- Closes the open side of a motor's stator slot, so that no wire can come out into the air gap or touch the steel.
- All radii are from the motor's axis. The slot's mouth is 2.6 mm wide, from 55 to 56 mm. The rotor turns at 54.65 mm.
- A paper liner covers the slot's sides from 56 mm outward. Between its inner faces there are 4.2 mm at 56 mm and 5.1 mm at 61 mm; each face leans 5°.
- The core is 80 mm long, and the liner stands out 3 mm at both ends.
- The piece is drawn in lengthwise with the coils, then varnished.
- 400 V between phases; insulation class F, 155 °C.
- Each motor has 36, which makes 10,800 a year.

A flat strip would leave a gap at each edge where a wire could reach the steel. So I fold aramid paper, which stands class F, into a small U with its back to the mouth and its legs inside the liner.

The legs lean 5° like the liner and reach out to 61 mm. That gives 3.3 mm of straight overlap on each side. The coils press the legs outward against the liner, which closes the joint.

The back is round, with a 2.26 mm radius, and settles 0.4 mm into the mouth. It ends at 55.6 mm, 1 mm clear of the rotor. The curve also stiffens the strip while it is drawn in.

Paper of 0.3 mm is enough here: 566 V at the peak is 1.9 kV per millimetre. The length is 86 mm, the same as the liner's, so the slot is closed over its cuffs too.

CAD program (OpenSCAD, mm):

```openscad
// Slot wedge.

$fn = 96;

CORE_L = 80;
SLOTS = 36;
SLOT_AT = 71.5;
SLOT_R = 3.75;
// the wedge is a U that laps inside the liner
LINER_T = 0.3;
CUFF = 3;
WEDGE_AT = 57.9;
WEDGE_TO = 61;
WEDGE_R = SLOT_R - LINER_T - (SLOT_AT - WEDGE_AT) * sin(180 / SLOTS);

eps = 0.01;

// The room between parallel stator teeth, from start to a round end of radius r.
module slot_section(r, start, centre) {
    lean = 180 / SLOTS;
    u = r * cos(90 + lean);
    v = r * sin(90 + lean);
    half = v - (centre + u - start) * tan(lean);
    steps = $fn / 2;
    sweep = 180 - 2 * lean;
    polygon(concat(
        [[start, -half], [start, half]],
        [for (i = [0 : steps])
            let (a = 90 + lean + sweep * i / steps)
            [centre + r * cos(a), r * sin(a)]]
    ));
}

module wedge() {
    linear_extrude(CORE_L + 2 * CUFF)
        difference() {
            slot_section(WEDGE_R, WEDGE_TO, WEDGE_AT);
            slot_section(WEDGE_R - LINER_T, WEDGE_TO + eps, WEDGE_AT);
        }
}

wedge();
```
